Fixed body of a robot joint; 1,000 a year. Depths run from its mounting face, angles from the stator's key, counter-clockwise seen from behind.

- Aluminium link, also the heat sink: six 5 mm dowels on 108 mm from 28°, M5 screws 15° either side.
- Output bearing 66 x 8, at 2 to 10 mm. An 85.9 mm retainer, back at 2 mm, presses on it: twelve M2.5 on 71.5 mm from 13°. It also squeezes a 66 x 1 O-ring into the corner round the bearing.
- Ring gear, face at 12 mm, bore 68.8 x 1.2 deep: twelve M2.5 x 8 from the front on 79 mm from 28°; 3 mm dowel at 13°.
- Stator 110 mm across, 15 to 35 mm; end turns 106 mm across, 2.3 mm longer each end; round key, radius 3 at 53.3 mm.
- Rear bracket, bore 111.64, at 34.5 mm: twelve M2.5 on 115 mm from 15°.

Loads: 120 N m; landings 2.8 kN radial, 73 N m tilt, 6.4 kN outward. The pocket is 125 mm wide.

This body locates the joint's main parts and carries the stator's heat to the link. 6061-T6 conducts well and takes threads, so it is turned from bar, milled from both sides and anodised.

The bearing stops on a shoulder 2 mm wide. The retainer's pocket ends 2.2 mm behind the mounting face, 0.2 mm deeper than the retainer reaches, so the retainer clamps the bearing and not the pocket floor. A short pilot centres the ring gear, whose screw heads sink under the retainer.

The stator rests on a 1.3 mm ledge. Outside it the wall is 3.7 mm thick down to the cooling grooves, and 2.4 mm at the keyway. The six grooves end at 24.3 mm, clear of the bracket's screw holes, which reach forward to 27.1 mm. A trench between 43.5 and 50.3 mm radius lightens the front wall. The M5 threads are 7.5 mm deep, and their drill points stop 1.4 mm short of the motor's floor. Round the retainer the front rises 0.8 mm above the mounting face and runs out at 49.8 mm radius, so the link must be open or relieved to 100 mm across. The retainer stands 3 mm proud of that face, so within 87 mm across the link must be open or relieved deeper than 3 mm.

The model, in build123d:

```python
"""Housing."""

import math
from build123d import *

SLIP = 0.03
BOND = 0.06
EDGE = 0.3
THREADS = {2: (0.4, 1.6, 2.4), 2.5: (0.45, 2.05, 2.7), 3: (0.5, 2.5, 3.4), 5: (0.8, 4.2, 5.5)}
DRILL_POINT = 140
TAP_MOUTH = 0.2
REAM_STOCK = 0.2
REAM_RUN = 0.6
BODY_R = 60
SEAM_Z = 34.5
RIM_ROUND = 1.0
BLEND_R, BLEND_HEIGHT, BLEND_RADIUS = 46.8, 0.8, 25
GROOVES, GROOVE_Z, GROOVE_PITCH, GROOVE_W, GROOVE_DEPTH, FIN_EDGE = 6, 5.5, 3.3, 2.1, 1.3, 0.2
MOUNT_R, MOUNT_GROUPS, MOUNT_ANGLE, MOUNT_SPREAD = 54, 6, 28, 15  # mounting face: 12 x M5 and 6 x 5 H7 on PCD 108
MOUNT_SCREW, MOUNT_THREAD = 5, 7.5
DOWEL_D, DOWEL_DEPTH, MOUTH_D = 5, 6.5, 5.4
LEDGE_R, WALL_Z = 31, 12  # the output bearing's shoulder and the rear face of the front wall
RING_PILOT_R, RING_PILOT_Z = 34.4, 13  # centres the ring gear
STATOR_LEDGE_R, MOTOR_FLOOR_Z = 53.7, 11
TRENCH_R, TRENCH_Z = (43.5, 50.3), 6.5  # lightens the front wall
REGISTER_R = 55.8
REGISTER_L = 1.5
KEY_X = 53.3
KEY_R = 3
O_CHAMFER = 1.25
RETAINER_R = 43
RETAINER_Z = -3
RETAINER_SCREWS, RETAINER_SCREW_R, RETAINER_ANGLE = 12, 35.75, 13
SMALL_SCREW = 2.5
SMALL_SCREW_L = 10
BEARING_R = (25, 33)
BEARING_Z = 2
BEARING_W = 8
BEARING_END = BEARING_Z + BEARING_W
RECESS_Z = BEARING_Z + 0.2  # the retainer clamps the bearing on its shoulder even if it is 0.12 under its width
SMALL_DOWEL = 3
SMALL_DOWEL_L = 8
RING_FLANGE_Z = 14.5
RING_SCREW_R, RING_SCREW_L, COUNTERBORE_D = 39.5, 8, 5  # twelve cap screws under the retainer, and a dowel
RING_DOWEL_PROUD = 1.9
STATOR_R = (42, 55)
STACK_Z = 15
NOTCHES = 12
NOTCH_ANGLE = 15
NOTCH_Z = 39
REAR_SCREW_R = 57.5
FACE_OUT = Rot(180, 0, 0)


def polar(radius, angle):
    return radius * math.cos(math.radians(angle)), radius * math.sin(math.radians(angle))


def spread(count, start=0):
    return [start + 360 * k / count for k in range(count)]


def corner_at(sketch, x, y):
    return sketch.vertices().sort_by_distance((x, y, 0))[0]


def half_section(points):
    """A lathe section through (r, z) points; a third number is that corner's chamfer or, if negative, its radius."""
    with BuildSketch() as section:
        Polygon(*[p[:2] for p in points], align=None)
        for r, z, size in (p for p in points if len(p) == 3):
            if size > 0:
                chamfer(corner_at(section, r, z), size)
            else:
                fillet(corner_at(section, r, z), -size)
    return section.sketch


def revolved(points):
    with BuildPart() as body:
        revolve(Plane.XZ * half_section(points), Axis.Z)
    return body.part


def blind_hole(size, depth, drill, drilled, mouth, way):
    """The room of a tapped or reamed blind hole with its pilot and chamfer; way is +1 or -1 along z."""
    point = drill / 2 / math.tan(math.radians(DRILL_POINT / 2))
    section = [(0, 0), (mouth / 2, 0), (size / 2, (mouth - size) / 2), (size / 2, depth), (drill / 2, depth), (drill / 2, drilled), (0, drilled + point)]
    return revolved([(r, way * z) for r, z in section])


def tap_drill_depth(size, depth):
    return round(depth + 1.6 * THREADS[size][0], 1)


def tapped_hole(size, depth, way, mouth=None):
    return blind_hole(size, depth, THREADS[size][1], tap_drill_depth(size, depth), mouth or size + TAP_MOUTH, way)


def reamed_hole(size, depth, way, mouth):
    return blind_hole(size, depth, size - REAM_STOCK, depth + REAM_RUN, mouth, way)


def thread_depth(length, grip):
    """Thread for a screw of that length through that grip, with room under its tip."""
    return length - grip + 0.8


STATOR_SEAT_R, REGISTER_Z = STATOR_R[1] + BOND / 2, SEAM_Z + REGISTER_L
GROOVE_STARTS = [GROOVE_Z + k * GROOVE_PITCH for k in range(GROOVES)]
MOUNT_DOWELS = [polar(MOUNT_R, a) for a in spread(MOUNT_GROUPS, MOUNT_ANGLE)]
MOUNT_HOLES = [polar(MOUNT_R, a + side * MOUNT_SPREAD) for a in spread(MOUNT_GROUPS, MOUNT_ANGLE) for side in (-1, 1)]
RETAINER_HOLES = [polar(RETAINER_SCREW_R, a) for a in spread(RETAINER_SCREWS, RETAINER_ANGLE)]
RING_HOLES = [polar(RING_SCREW_R, a) for a in spread(RETAINER_SCREWS, RETAINER_ANGLE + 180 / RETAINER_SCREWS)]
RING_DOWEL = polar(RING_SCREW_R, RETAINER_ANGLE)
REAR_HOLES = [polar(REAR_SCREW_R, a) for a in spread(NOTCHES, NOTCH_ANGLE)]
RETAINER_THREAD = thread_depth(SMALL_SCREW_L, RECESS_Z - RETAINER_Z)
REAR_THREAD = thread_depth(SMALL_SCREW_L, NOTCH_Z - SEAM_Z)
RING_SCREW_Z, RING_DOWEL_Z = RING_FLANGE_Z - RING_SCREW_L, WALL_Z + RING_DOWEL_PROUD - SMALL_DOWEL_L
HOUSING_SECTION = [
    (RETAINER_R, -BLEND_HEIGHT, 0.15), (RETAINER_R + 0.5, -BLEND_HEIGHT), (BLEND_R, 0, -BLEND_RADIUS), (BODY_R, 0, -RIM_ROUND),
    (BODY_R, SEAM_Z, 0.2), (REGISTER_R, SEAM_Z), (REGISTER_R, REGISTER_Z, EDGE),
    (STATOR_SEAT_R, REGISTER_Z, EDGE), (STATOR_SEAT_R, STACK_Z), (STATOR_LEDGE_R, STACK_Z), (STATOR_LEDGE_R, RING_PILOT_Z),
    (LEDGE_R, RING_PILOT_Z), (LEDGE_R, BEARING_END), (BEARING_R[1], BEARING_END), (BEARING_R[1], RECESS_Z, O_CHAMFER), (RETAINER_R, RECESS_Z)]

with BuildPart() as housing:
    add(revolved(HOUSING_SECTION))
    # Cooling grooves
    for z in GROOVE_STARTS:
        add(revolved([(BODY_R - GROOVE_DEPTH, z), (BODY_R - FIN_EDGE, z), (BODY_R + FIN_EDGE, z - 2 * FIN_EDGE), (BODY_R + FIN_EDGE, z + GROOVE_W + 2 * FIN_EDGE),
                      (BODY_R - FIN_EDGE, z + GROOVE_W), (BODY_R - GROOVE_DEPTH, z + GROOVE_W)]), mode=Mode.SUBTRACT)
    # Seat of the ring gear, floor under the end turns and the stator's keyway
    pilot_r = RING_PILOT_R - SLIP / 2
    add(revolved([(pilot_r, RING_PILOT_Z), (pilot_r, WALL_Z), (TRENCH_R[0], WALL_Z), (TRENCH_R[0], TRENCH_Z), (TRENCH_R[1], TRENCH_Z),
                  (TRENCH_R[1], MOTOR_FLOOR_Z), (STATOR_LEDGE_R, MOTOR_FLOOR_Z), (STATOR_LEDGE_R, RING_PILOT_Z)]), mode=Mode.SUBTRACT)
    with BuildSketch(Plane.XY.offset(STACK_Z)):
        with Locations((KEY_X, 0)):
            Circle(KEY_R)
    extrude(amount=REGISTER_Z - STACK_Z, mode=Mode.SUBTRACT)
    # Holes
    with Locations(*[Pos(x, y, RECESS_Z) * FACE_OUT for x, y in RING_HOLES]):
        CounterBoreHole(THREADS[SMALL_SCREW][2] / 2, COUNTERBORE_D / 2, RING_SCREW_Z - RECESS_Z, WALL_Z - RECESS_Z)
    for places, z, hole in (
            (MOUNT_HOLES, 0, tapped_hole(MOUNT_SCREW, MOUNT_THREAD, 1, MOUTH_D)),
            (MOUNT_DOWELS, 0, reamed_hole(DOWEL_D, DOWEL_DEPTH, 1, MOUTH_D)),
            (RETAINER_HOLES, RECESS_Z, tapped_hole(SMALL_SCREW, RETAINER_THREAD, 1)),
            ([RING_DOWEL], WALL_Z, reamed_hole(SMALL_DOWEL, WALL_Z - RING_DOWEL_Z, -1, SMALL_DOWEL + 2 * EDGE)),
            (REAR_HOLES, SEAM_Z, tapped_hole(SMALL_SCREW, REAR_THREAD, -1, SMALL_SCREW))):
        with Locations(*[(x, y, z) for x, y in places]):
            add(hole, mode=Mode.SUBTRACT)

result = housing.part
```
